Water at 0.3 bar passes from a hose of 5 mm bore through this body into a hand-turned spray cap, which must give a jet one turn out and a swirling cone when screwed home. In mm along the jet from the cap's back edge in the jet setting, the cap has a 10 bore up to 6.2, an M8×1 thread from there to 16.8, and a floor at 18.4 with a 1.2 orifice. The body sits on a flat bracket 1.9 thick, 8.2 below the jet line at the cap's edge and closing on it by 7° towards the hose; a 6.25 × 3.25 slot there, 4.7 behind the edge along the bracket, must stop it from turning with the cap, and two 2.5 wide straps hold it down at 2.7 and 9 behind along the jet. One is needed a year.

Two sprays from one orifice need a head that the cap can open and close. The front face stands at 17.4 mm, so one turn brings the cap's floor down on it. Two slots, 1.2 mm wide and deep, then feed a 2.6 mm chamber at its rim and the water spins. A turn out, it flows over them as a jet. Two 1.4 mm ports bring 3.1 mm², nearly three times the orifice's 1.1.

Acetal turns cleanly, takes a fine thread and doesn't mind water. The body is turned from rod, the slots and the foot with its round back, sole and key are milled, and the ports are drilled.

A 1.5 mm O-ring sits in a 7.6 mm groove and is squeezed by 20% in the cap's bore. The hose goes over a 6.5 mm barb on a 5.8 mm spigot.

The sole is cut at 7° and carries a key 1.6 mm deep, which doesn't reach through the bracket. A collar between the two straps keeps them in their places.

The part in FreeCAD (millimetres):

```python
"""Nozzle body."""

import math

import FreeCAD as App
import Part
from FreeCAD import Vector

U_TOP = 53
NOZZLE_X, NOZZLE_Z, NOZZLE_RISE = -0.8, 61.2, 7  # the cap's back edge, along and above the bracket's own origin, from which U_TOP (its top face) and KEY_X count too; the jet's rise in degrees
CAP_FLOOR = 18.4
THREAD_D, THREAD_PITCH, THREAD_FROM, THREAD_TO, THREAD_LEAD_IN, RELIEF_D = 8, 1, 6.6, 14, 0.6, 6.6  # M8 x 1
SPIGOT_D, SPIGOT_L, BARB_D, BARB_L = 5.8, 10, 6.5, 4  # for hose of 5 mm bore
SHANK_D, SHANK_END = 7.5, -24
NOZZLE_END = SHANK_END - SPIGOT_L
NOZZLE_COLLAR_D, NOZZLE_COLLAR, FLARE_R = 12, (-5.6, -4.1), 1.5
FOOT = (-12.5, -1.3)  # over this length neck, collar and shank reach down to the bracket's web
KEY_X = -5.5
KEY_L = 6
KEY_W = 3
KEY_H = 1.6
KEY_EDGE = 0.3
LAND_D = 9.8
LAND_TO = 5
RING_GROOVE_D = 7.6
RING_GROOVE = (2, 4)
SWIRL_HEAD_D, SWIRL_FACE, SWIRL_D, SWIRL_SLOT, SWIRL_DEEP = 6.4, CAP_FLOOR - THREAD_PITCH, 2.6, 1.2, 1.2
WATER_BORE, WATER_BORE_TO, PORT_D, PORT_DEEP = 4, 7, 1.4, 11.8
PORT = (1.8, 0.65)  # at the outer end of a slot, which meets the chamber at its rim
HOSE_BORE = 5
NOZZLE_ON_YOKE = App.Placement(Vector(NOZZLE_X, 0, NOZZLE_Z), App.Rotation(Vector(0, 1, 0), 90 - NOZZLE_RISE))
ORIGIN, AXIS = Vector(0, 0, 0), Vector(0, 0, 1)


def tan(degrees):
    return math.tan(math.radians(degrees))


def turned(*points):
    """The outline (radius, z), revolved about the z axis."""
    outline = [Vector(r, 0, z) for r, z in points]
    return Part.Face(Part.makePolygon(outline + outline[:1])).revolve(ORIGIN, AXIS, 360)


def barb(end, way):
    """A hose spigot's bead, as (radius, place along it), from its free end inward."""
    return [(HOSE_BORE / 2, end), (BARB_D / 2, end + way * (BARB_L - 1)), (SPIGOT_D / 2, end + way * BARB_L)]


def arch(round_part, diameter, z0, z1):
    """A round part of the nozzle, with straight sides from z0 to z1 that run down past the bracket's web."""
    sides = Part.makeBox(2 * (NOZZLE_Z - U_TOP), diameter, z1 - z0, Vector(0, -diameter / 2, z0))
    return round_part.fuse(sides).removeSplitter()


(c0, c1), (g0, g1), land, thread = NOZZLE_COLLAR, RING_GROOVE, LAND_D / 2, THREAD_D / 2
web = NOZZLE_ON_YOKE.inverse() * App.Placement(Vector(KEY_X, 0, U_TOP), App.Rotation())

# key, drawn with the web as its XY plane
a, r = (KEY_L - KEY_W) / 2, KEY_W / 2
slot = Part.Wire([
    Part.LineSegment(Vector(-a, -r, -KEY_H), Vector(a, -r, -KEY_H)).toShape(),
    Part.Arc(Vector(a, -r, -KEY_H), Vector(a + r, 0, -KEY_H), Vector(a, r, -KEY_H)).toShape(),
    Part.LineSegment(Vector(a, r, -KEY_H), Vector(-a, r, -KEY_H)).toShape(),
    Part.Arc(Vector(-a, r, -KEY_H), Vector(-a - r, 0, -KEY_H), Vector(-a, -r, -KEY_H)).toShape(),
])
key = Part.Face(slot).extrude(Vector(0, 0, KEY_H))
key = key.makeChamfer(KEY_EDGE, [e for e in key.Edges if abs(e.CenterOfMass.z + KEY_H) < 1e-4])
key.Placement = web

# spigot and shank
shank = turned((0, NOZZLE_END), *barb(NOZZLE_END, 1), (SPIGOT_D / 2, SHANK_END), (SHANK_D / 2, SHANK_END), (SHANK_D / 2, c0), (0, c0))
shank = arch(shank, SHANK_D, FOOT[0], c0)

# flared collar
collar = Part.makeCylinder(NOZZLE_COLLAR_D / 2, c1 - c0, Vector(0, 0, c0))
collar = arch(collar, NOZZLE_COLLAR_D, c0, c1)
body = shank.fuse(collar).removeSplitter()
centre = Part.Vertex(0, 0, c0)
flare = [e for e in body.Edges
         if abs(e.CenterOfMass.z - c0) < 1e-4 and e.distToShape(centre)[0] < SHANK_D / 2 + 0.01]
body = body.makeFillet(FLARE_R, flare)

# neck, seal land, thread and swirl head
head = turned((0, c1), (land, c1), (land, g0), (RING_GROOVE_D / 2, g0), (RING_GROOVE_D / 2, g1), (land, g1), (land, LAND_TO), (RELIEF_D / 2, LAND_TO), (RELIEF_D / 2, THREAD_FROM),
              (thread, THREAD_FROM), (thread, THREAD_TO - THREAD_LEAD_IN), (thread - THREAD_LEAD_IN, THREAD_TO), (SWIRL_HEAD_D / 2, THREAD_TO), (SWIRL_HEAD_D / 2, SWIRL_FACE), (0, SWIRL_FACE))
head = arch(head, LAND_D, c1, FOOT[1])
body = body.fuse(head).removeSplitter()

# one sole on the web, with the key below it
below = Part.makeBox(80, 40, 20, Vector(-40, -20, -20))
below.Placement = web
body = body.cut(below).fuse(key).removeSplitter()

# water bore
body = body.cut(turned((0, NOZZLE_END), (WATER_BORE / 2, NOZZLE_END), (WATER_BORE / 2, WATER_BORE_TO), (0, WATER_BORE_TO + WATER_BORE / 2 * tan(31))))

# swirl chamber, its two tangential slots and their ports
floor = SWIRL_FACE - SWIRL_DEEP
chamber = Part.makeCylinder(SWIRL_D / 2, SWIRL_DEEP, Vector(0, 0, floor))
chamber.rotate(ORIGIN, AXIS, 45)  # its seam falls in a slot
swirl_slot = Part.makeBox(PORT[0], SWIRL_SLOT, SWIRL_DEEP, Vector(0, PORT[1] - SWIRL_SLOT / 2, floor))
chamber = chamber.fuse([swirl_slot, swirl_slot.rotated(ORIGIN, AXIS, 180)]).removeSplitter()
body = body.cut(chamber)

port = turned((0, -PORT_DEEP - PORT_D / 2 * tan(31)), (PORT_D / 2, -PORT_DEEP), (PORT_D / 2, 0), (0, 0))
port.rotate(ORIGIN, AXIS, 180)  # its seam faces the bore
port.translate(Vector(PORT[0], PORT[1], SWIRL_FACE))
for angle in (0, 180):
    body = body.cut(port.rotated(ORIGIN, AXIS, angle))

result = body.removeSplitter()
Part.show(result)
```
